Work spindle of a tool grinder: it holds 5C collets or a chuck, turns at up to 150 rpm and carries a relief cam. Positions run from the front bearing's outer face, + toward the work.

- Two taper roller bearings, 50 bore: -20 to 0 and -137 to -117. A nut M50x1.5 at -166 to -150 preloads them through a 13 mm sleeve and a spacer between the cones, 50.1 bore; the cam seats on the nut's collar.
- Front seal: 60 diameter, 2 to 5.
- Chuck: thread 55.56 x 2.54, shoulder at 16, end at 34.
- 5C collet: 31.75 body, 10° cone a side, 37.3 head flush with the end, keyway. Draw tube 35, from the tail to -34.
- Cam: 48 bore, 4 mm key, -179 to -166; nut M45x1.5 behind it.
- Belt pulley: 43 bore, -268 to -233, set screw at -240.
- Draw tube's handwheel bears at -281.
- Locking pin: 9.5 diameter, at -35; 40 N m.
- Work 5 kg, grinding force 50 N. The relief roller presses on the cam with up to 200 N, and the belt pulls with up to 190 N. 60 a year.

The 5C system sets the inside and the bearings the outside, so the sizes are mostly a matter of stacking. Loads are small. Weight and grinding are 50 N each; cam and belt, 45 and 130 behind the rear bearing's middle, bend the shaft with at most 34 N m, which is under 5 MPa even in the thread's relief, 48 over a 35.1 bore.

It is 315 long, turned from 16MnCr5. The nose is case-hardened because collets rub there, while the threads behind stay tough. Bearing seats and collet seat are ground, so that they run true to each other.

From the front bearing the seats and threads only step down: 50, M50, 48, M45, 43. Each nut's core therefore passes over the seat behind it, and bearings, cam and pulley go on from the tail.

The bore is 35.1 for the draw tube. It narrows to 31.76 at the front, to guide the collet's body, and a 3 mm cross hole takes the pin for its keyway. Between the bearings the shaft is 0.5 smaller, so the front cone, once pressed over the rear seat, slides freely up to its own.

The locking pin enters a 10 mm hole 4.75 deep, which stops 2.45 mm short of the bore. A flat takes the pulley's screw.

The part in build123d (millimetres):

```python
"""Spindle. z runs toward the work; the front bearing's outer face, from which the brief measures, lies at z = 50."""

import math
from dataclasses import dataclass
from functools import cache
from build123d import *

X, Y, Z, ORIGIN = Vector(1, 0, 0), Vector(0, 1, 0), Vector(0, 0, 1), (0, 0, 0)
CUT = Mode.SUBTRACT
QUENCH_R = 0.5
HEAD_Y = -65
BARREL_REAR = -87
BARREL_FRONT = 50
NOSE = 84
NOSE_D = 55.56
TAIL = -231
BEARING = (50, 80, 20)
SEAL_D = 60
SPINDLE_BORE = 35.1
PULLEY_SEAT = 43
CAM_SEAT = 48
SLIP = 0.03
COLLET_D = 31.75
COLLET_HEAD = 37.3
COLLET_CONE = 10
NOSE_PITCH = 2.54
LOCK_Y = 15
COLLET_SEAT_Z = 22
COLLET_PIN_Y = 26
CAM_FACE = -129
CAM_T = 13
BELT_Y = -272


def facing(place, way):
    """A frame at place whose z points along way."""
    way = Vector(way)
    return Plane(origin=place, x_dir=Y if abs(way.X) > 0.5 else X, z_dir=way).location


def block(xs, ys, zs, mode=Mode.ADD, r=0):
    """A box between the given limits; r rounds its upright edges."""
    with BuildSketch(Plane.XY.offset(min(zs))) as plan:
        with Locations((sum(xs) / 2, sum(ys) / 2)):
            Rectangle(abs(xs[1] - xs[0]), abs(ys[1] - ys[0]))
        if r:
            fillet(plan.vertices(), r)
    extrude(plan.sketch, abs(zs[1] - zs[0]), dir=Z, mode=mode)


def figure(plane, outline):
    """A sketch through corners of (u, v), or (u, v, size): a positive size rounds the corner, a negative one chamfers it."""
    with BuildSketch(plane) as section:
        with BuildLine():
            Polyline([p[:2] for p in outline], close=True)
        make_face()
        for u, v, size in (p for p in outline if len(p) == 3 and p[2]):
            corner = section.vertices().sort_by_distance((u, v, 0))[0]
            if size > 0:
                fillet(corner, size)
            else:
                chamfer(corner, -size)
    return section.sketch


def turned(profile, at=ORIGIN, way=Z, mode=Mode.ADD, arc=(0, 360)):
    """A closed outline of (r, z) revolved about way."""
    frame = Plane(facing(at, way) * Rot(0, 0, arc[0]))
    revolve(figure(Plane(frame.origin, frame.x_dir, -frame.y_dir), profile), Axis(frame.origin, frame.z_dir), arc[1] - arc[0], mode=mode)


def threaded(d, pitch, tip, shoulder, r=0):
    """The outline of an outside thread, with z rising: a chamfer at its tip and a relief, whose corners r rounds, before its shoulder."""
    way, deep = math.copysign(1, shoulder - tip), round(0.7 * pitch, 1)
    relief = shoulder - way * 2 * pitch
    outline = [(d / 2 - deep, tip), (d / 2, tip + way * deep), (d / 2, relief), (d / 2 - deep, relief, r), (d / 2 - deep, shoulder, r)]
    return outline if way > 0 else outline[::-1]


def boss(d, places, way, length, mode=Mode.ADD):
    with Locations(*[facing(p, way) for p in places]):
        Cylinder(d / 2, length, align=(Align.CENTER, Align.CENTER, Align.MIN), mode=mode)


def drill(d, places, way, depth):
    boss(d, places, way, depth, CUT)


def hexagon(flats, place, way, length, mode=Mode.ADD):
    with BuildSketch(Plane(facing(place, way))) as section:
        RegularPolygon(flats / 2, 6, major_radius=False)
    extrude(section.sketch, length, dir=way, mode=mode)


def slot(width, start, end, way, depth, mode=CUT):
    """A round-ended slot between two centres."""
    start, end = Vector(start), Vector(end)
    with BuildSketch(Plane((start + end) / 2, end - start, way)) as section:
        SlotCenterToCenter((end - start).length, width)
    extrude(section.sketch, depth, dir=way, mode=mode)


def both(half, middle=0):
    return middle - half, middle + half


CAP_HEAD = {3: (5.5, 2.5), 4: (7, 3), 5: (8.5, 4), 6: (10, 5), 8: (13, 6), 10: (16, 8)}  # head, key
CLEARANCE = {3: 3.4, 3.5: 4, 4: 4.5, 5: 5.5, 6: 6.6, 8: 9, 10: 11, 12: 13.5}
HEXAGON = {4: (7, 3.2, 2.8), 5: (8, 4.7, 3.5), 6: (10, 5.2, 4), 8: (13, 6.8, 5.3), 10: (16, 8.4, 6.4), 12: (18, 10.8, 7.5), 16: (24, 14.8, 10)}  # flats, nut, head
ROUND_HEAD = {3: (5.6, 2.4), 3.5: (6.6, 2.9), 4: (8, 3.1), 5: (9.5, 2.75), 6: (10.5, 3.3), 8: (14, 4.4)}


@cache
def make_screw(kind, d, length):
    with BuildPart() as screw:
        if kind == "TAPPING":
            turned([(0, 0), (d / 2, 0), (d / 2, 0.8 * d - length), (0.35, -length), (0, -length)])
        else:
            turned([(0, 0), (d / 2, 0), (d / 2, 0.5 - length), (d / 2 - 0.5, -length), (0, -length)])
        if kind == "ISO4762":
            head, key = CAP_HEAD[d]
            turned([(0, 0), (head / 2, 0), (head / 2, 0.9 * d), (0.45 * head, d), (0, d)])
            hexagon(key, (0, 0, d), -Z, 0.55 * d, CUT)
        elif kind == "ISO4017":
            hexagon(HEXAGON[d][0], ORIGIN, Z, HEXAGON[d][2])
        elif kind == "ISO4026":
            hexagon(d / 2, ORIGIN, -Z, 0.5 * d, CUT)
        else:
            head, high = ROUND_HEAD[d]
            rim = (0.15 if kind == "ISO7380" else 0.45) * high
            turned([(0, 0), (head / 2, 0), (head / 2, rim), (0.38 * head, (rim + 2 * high) / 3), (0.22 * head, high), (0, high)])
            hexagon(0.6 * d, (0, 0, high), -Z, 0.6 * high, CUT)
    return screw.part


@dataclass
class Screws:
    """A pattern of like screws: places are under the heads, way is where the shanks point."""
    kind: str
    d: float
    length: float
    places: list
    way: Vector

    def moved(self, frame):
        """The same screws as seen from another frame."""
        return Screws(self.kind, self.d, self.length, [(frame * Pos(p)).position for p in self.places], (frame * Pos(self.way)).position - frame.position)

    @property
    def hole(self):
        return CLEARANCE[self.d]

    @property
    def counterbore(self):
        return math.ceil(CAP_HEAD[self.d][0] + 1)

    @property
    def tips(self):
        return [Vector(p) + self.way * self.length for p in self.places]

    def clear(self, sink=0, depth=None, corner=0):
        drill(self.hole, self.places, self.way, depth or self.length)
        for place in self.places if sink else ():
            turned([(0, 0), (self.counterbore / 2, 0, corner), (self.counterbore / 2, sink), (0, sink)], place, -self.way, CUT)

    def tap(self, beyond=3):
        drill(round(0.77 * self.d, 1) if self.kind == "TAPPING" else self.d, self.places, self.way, self.length + beyond)

    def at(self, frame=Location()):
        return [frame * facing(p, -self.way) * make_screw(self.kind, self.d, self.length) for p in self.places]

    def under(self, frame, grip, piece):
        """A nut or washer on each shank, grip from the head."""
        return [frame * facing(Vector(p) + self.way * grip, self.way) * piece for p in self.places]

    @property
    def name(self):
        return f"{self.kind} {'' if self.kind == 'TAPPING' else 'M'}{self.d:g}x{self.length:g}"


SET = "ISO4026"
PULLEY_SCREW = Screws(SET, 6, 10, [(0, -PULLEY_SEAT / 2 - 9, 17)], Y)
CAM_THREAD, BEARING_THREAD, NOSE_THREAD = (45, 1.5, CAM_FACE - 13, CAM_FACE + 2), (BEARING[0], 1.5, CAM_FACE + CAM_T + 1, BARREL_REAR - 7), (NOSE_D, NOSE_PITCH, NOSE, 66)
SEAT_D, COLLET_BORE, CAM_KEY_Z, CAM_KEY, COLLET_PIN_D = BEARING[0] + 0.01, COLLET_D + 0.01, CAM_FACE + 7.5, (4, 10, 21.5), 3  # k5; the key's width, length and floor
CAM_KEY_ENDS = [(CAM_KEY[2], 0, z) for z in both((CAM_KEY[1] - CAM_KEY[0]) / 2, CAM_KEY_Z)]
PULLEY_FLAT = both(8), both(1, -PULLEY_SEAT / 2), both(5, BELT_Y - HEAD_Y + PULLEY_SCREW.places[0][2])
LOCK_SEAT, LOCK_SEAT_D, COLLET_PIN_AT = (0, -20, LOCK_Y), 10, (0, -14.7, COLLET_PIN_Y)
CONE_L = (COLLET_HEAD - COLLET_BORE) / 2 / math.tan(math.radians(COLLET_CONE))

tail, cam, seat, width = (PULLEY_SEAT - SLIP) / 2, (CAM_SEAT - SLIP) / 2, SEAT_D / 2, BEARING[2]
rear, front = BARREL_REAR + width + 1, BARREL_FRONT - width - 1  # the waist between the bearings
with BuildPart() as spindle:
    turned([(SPINDLE_BORE / 2, TAIL, -0.5), (tail, TAIL, -1), (tail, CAM_THREAD[2] + 0.5), *threaded(*CAM_THREAD, QUENCH_R)[1:], (cam, CAM_THREAD[3], -0.5), (cam, BEARING_THREAD[2]),
            (BEARING[0] / 2, BEARING_THREAD[2], -0.3), *threaded(*BEARING_THREAD, QUENCH_R)[2:], (seat, BEARING_THREAD[3], -0.5), (seat, rear), (seat - 0.25, rear + 1), (seat - 0.25, front - 1), (seat, front),
            (seat, BARREL_FRONT - 2), (seat - 0.3, BARREL_FRONT - 1), (seat - 0.3, BARREL_FRONT, 0.6), (SEAL_D / 2, BARREL_FRONT, -0.5), (SEAL_D / 2, 60, 0.6), (34, 60, -0.5), (34, NOSE_THREAD[3], -0.5),
            *threaded(*NOSE_THREAD, QUENCH_R), (COLLET_HEAD / 2, NOSE), (COLLET_BORE / 2, NOSE - CONE_L), (COLLET_BORE / 2, COLLET_SEAT_Z), (SPINDLE_BORE / 2, COLLET_SEAT_Z - 1)])  # 5C spindle
    slot(CAM_KEY[0], *CAM_KEY_ENDS, X, CAM_KEY[0])
    block(*PULLEY_FLAT, CUT)
    drill(LOCK_SEAT_D, [LOCK_SEAT], -Y, width)
    drill(COLLET_PIN_D, [COLLET_PIN_AT], -Y, width)

result = spindle.part
```
